- This piece covers the front wheel of a toy motorcycle and ties the fork and handlebar to the frame.
- Datum: floor under the front axle, y backward, z up, x from the middle.
- Wheel: 40 mm across, axle at z=20, must turn freely.
- Side frames: inner faces at x=±5.1, upper edge near z=26.7. Each has a peg for a 2.5 mm hole, 3 mm long, at (y,z) = (25,24.6).
- Fork: legs' inner faces at x=±8.3, underside of its bridge at z=55.4.
- Handlebar stem: comes down through the fork at y=0, ends at z=50, and suits a 4.6 mm hole. It grips with about 10 N.
- A badge at least 8 mm across must face forward between the fork's legs.
- Dry indoor and outdoor use, assembled and taken apart by hand.
- 100,000 a year.

Three things have to meet in one piece: a cover over the wheel, a socket for the stem, and an anchor on the frames. Injection moulding in ABS makes them together, parted along the middle, with slides for socket and badge.

The cover is a 1.7 mm band from 18 to 100 degrees round the axle. Its inner radius of 23.5 mm clears the tyre by 3.5 mm. A 1.5 mm strip runs from its rear end to a boss, 10.2 mm long, that fits between the frames and takes a peg from each.

Above the wheel, a column 7.8 mm across leaves 1.6 mm of wall round the stem's hole. The hole continues below the stem's tip, so the stem can't bottom. A plate in front, 13.6 mm wide, clears each fork leg by 1.5 mm and carries a raised oval of 9.6 x 9.8 mm for the badge. A pointed beak closes the front; its lower corner comes nearest to the tyre, and clears it by 1.2 mm.

The part in FreeCAD (millimetres):

```python
"""Front mudguard."""

import FreeCAD as App
import Part
from FreeCAD import Vector
from math import atan2, cos, degrees, radians, sin, tan

DRAFT = tan(radians(1))
SEAT = 2.2
FRAME_HOLE = 2.5
SIDE, PLAN = App.Rotation(Vector(1, 1, 1), 120), App.Rotation()  # sketches in (y, z) and (x, y)


def polar(centre, radius, angle):
    return centre[0] + radius * cos(radians(angle)), centre[1] + radius * sin(radians(angle))


def bearing(a, b):
    return degrees(atan2(b[1] - a[1], b[0] - a[0]))


TYRE_D = 40
FRONT_AXLE = (0, TYRE_D / 2)
FRAME_IN = 5.1
GUARD_PEG = (25, 24.6)
GUARD_HALF, GUARD_IN, GUARD_OUT, GUARD_ARC = 5.4, 23.5, 25.2, (18, 100)
BEAK = [(-12.4, 40.7), (-12.4, 39.2), (-10.7, 38.3), (-7, 40.6), (-2.6, 41.8), (-2.6, 44.4), (-7.9, 42.6)]
BADGE_HALF, BADGE_Y, BADGE_T, BADGE_Z, BADGE_OVAL = 6.8, -4.2, 1.8, 49.8, (4.8, 4.9)
FORK_UNDER = 55.4
BAR_STEM, STEM_TIP, STEM_END = 5, 4.6, 50  # holes for the stem in fork and mudguard, and its end


def polygon(points):
    """A closed wire through points."""
    return Part.makePolygon(points + points[:1])


def outline(corners, inset=0.0):
    """The corners (a, b) of an outline, drawn in by inset."""
    points = [Vector(a, b, 0) for a, b in corners]
    rings = list(zip(points[-1:] + points[:-1], points, points[1:] + points[:1]))
    way = 1 if sum(p.cross(q).z for _, p, q in rings) > 0 else -1
    path = []
    for before, p, after in rings:
        a, b = (p - before).normalize(), (after - p).normalize()
        half = atan2(a.cross(b).z, a.dot(b)) / 2
        left = Vector(-(a + b).y, (a + b).x, 0).normalize()
        path.append(p + left * (way * inset / cos(half)))
    return path


def strip(a, b, width):
    """The corners of a strip from a to b."""
    way = bearing(a, b)
    return [polar(a, width / 2, way - 90), polar(b, width / 2, way - 90), polar(b, width / 2, way + 90), polar(a, width / 2, way + 90)]


def rise(start, end, bevel=0.0):
    """Levels (height, inset) of a drafted wall from start to end, with a bevel at its end."""
    lean = abs(end - start) * DRAFT
    under = [(end - bevel * (1 if end > start else -1), lean - bevel * DRAFT)] if bevel else []
    return [(start, 0.0), *under, (end, lean + bevel)]


def both(start, parting, end, bevel=0.0):
    """Levels of a wall that is drafted both ways from its parting line."""
    return rise(parting, start, bevel)[:0:-1] + rise(parting, end, bevel)


def cone(d, start, end):
    """Steps (diameter, height) of a drafted round."""
    return [(d - 2 * inset, height) for height, inset in rise(start, end)]


def bore(d, mouth, end, lead=0.2):
    """Steps of a bore with a lead-in at its mouth."""
    return [(d + 2 * lead, mouth), (d, mouth + lead * (1 if end > mouth else -1)), (d, end)]


def socket(d, mouth, end, lead=0.2):
    """Steps of a deep hole for a peg."""
    seat = mouth + SEAT * (1 if end > mouth else -1)
    return bore(d, mouth, seat, lead) + cone(d, seat, end)[1:]


def pad(plane, corners, levels):
    """Raises an outline through its levels."""
    wires = []
    for height, inset in levels:
        wires.append(polygon([plane.multVec(Vector(p.x, p.y, height)) for p in outline(corners, inset)]))
    return Part.makeLoft(wires, True, True)


def turn(plane, at, steps, way=-90):
    """Revolves steps (diameter, height) about the plane's normal through at, with the seam at angle way."""
    half = [(0, steps[0][1]), *steps, (0, steps[-1][1])]
    section = Part.Face(polygon([plane.multVec(Vector(*polar(at, d / 2, way), height)) for d, height in half]))
    return section.revolve(plane.multVec(Vector(at[0], at[1], 0)), plane.multVec(Vector(0, 0, 1)), 360)


def band(axle, inner, outer, half, arc):
    """A mudguard: a drafted strip swept round an axle."""
    lean = half * DRAFT
    section = [(0, inner), (half, inner + lean), (half, outer - 0.4), (half - 0.3, outer - lean), (0, outer)]
    section += [(-x, r) for x, r in section[-2:0:-1]]
    face = Part.Face(polygon([Vector(x, *polar(axle, r, arc[0])) for x, r in section]))
    return face.revolve(Vector(0, *axle), Vector(1, 0, 0), arc[1] - arc[0])


O = (0, 0)


def eye(at, way):
    """A boss between the side frames, which takes a peg from each."""
    return turn(SIDE, at, [(FRAME_HOLE + 2.6 - 2 * inset, x) for x, inset in both(-FRAME_IN, 0, FRAME_IN)], way)


def eye_hole(at):
    return turn(SIDE, at, socket(FRAME_HOLE, -FRAME_IN, 0) + socket(FRAME_HOLE, FRAME_IN, 0)[-2::-1])


foot = FRONT_AXLE[1] + GUARD_IN
lean = BADGE_HALF * DRAFT

plate = [(-BADGE_HALF, BADGE_Y + lean), (0, BADGE_Y), (BADGE_HALF, BADGE_Y + lean), (BADGE_HALF, BADGE_Y + BADGE_T - lean), (0, BADGE_Y + BADGE_T), (-BADGE_HALF, BADGE_Y + BADGE_T - lean)]
guard = Part.Face(polygon([Vector(x, y, foot - 2) for x, y in plate])).extrude(Vector(0, 0, FORK_UNDER - foot + 2))

front = [(-BADGE_HALF - 0.1, foot - 0.8), (0, foot - 1), (BADGE_HALF + 0.1, foot - 0.8), (BADGE_HALF, FORK_UNDER - 0.1), (-BADGE_HALF, FORK_UNDER - 0.1)]
shield = Part.Face(polygon([Vector(x, 0, z) for x, z in front])).extrude(Vector(0, -9, 0))
top_corners = [e for e in shield.Edges if e.BoundBox.ZMin > FORK_UNDER - 0.2 and e.BoundBox.YLength > 8]
guard = guard.common(shield.makeFillet(4.2, top_corners))

guard = guard.fuse(pad(SIDE, BEAK, both(-GUARD_HALF, 0, GUARD_HALF, 0.3)))

# crest on the beak
crest = []
for y, z, w, h in ((-10.4, 41.4, 0.5, 0.1), (-4, 43.7, 3.6, 0.9)):
    crest.append(polygon([Vector(-w, y, z - 1), Vector(w, y, z - 1), Vector(w, y, z), Vector(0, y, z + h), Vector(-w, y, z)]))
guard = guard.fuse(Part.makeLoft(crest, True))

guard = guard.fuse(band(FRONT_AXLE, GUARD_IN, GUARD_OUT, GUARD_HALF, GUARD_ARC))

stay = polar(FRONT_AXLE, (GUARD_IN + GUARD_OUT) / 2, GUARD_ARC[0] + 1)
guard = guard.fuse(pad(SIDE, strip(stay, GUARD_PEG, 1.5), both(-FRAME_IN, 0, FRAME_IN)))
guard = guard.fuse(eye(GUARD_PEG, bearing(GUARD_PEG, stay))).removeSplitter()
guard = guard.cut(eye_hole(GUARD_PEG))

guard = guard.fuse(turn(PLAN, O, [(BAR_STEM + 2.8, foot + 0.3), (BAR_STEM + 2.8, FORK_UNDER)])).removeSplitter()
guard = guard.cut(turn(PLAN, O, bore(STEM_TIP, FORK_UNDER, STEM_END) + cone(STEM_TIP, STEM_END, foot + 2)[1:]))

wide, high = BADGE_OVAL
centre = Vector(0, BADGE_Y + 0.5, BADGE_Z)
oval = Part.Ellipse(centre + Vector(0, 0, high), centre + Vector(wide, 0, 0), centre)
badge = Part.Face(Part.Wire(oval.toShape())).extrude(Vector(0, -0.9, 0))
guard = guard.fuse(badge).removeSplitter()

result = guard
Part.show(result)
```
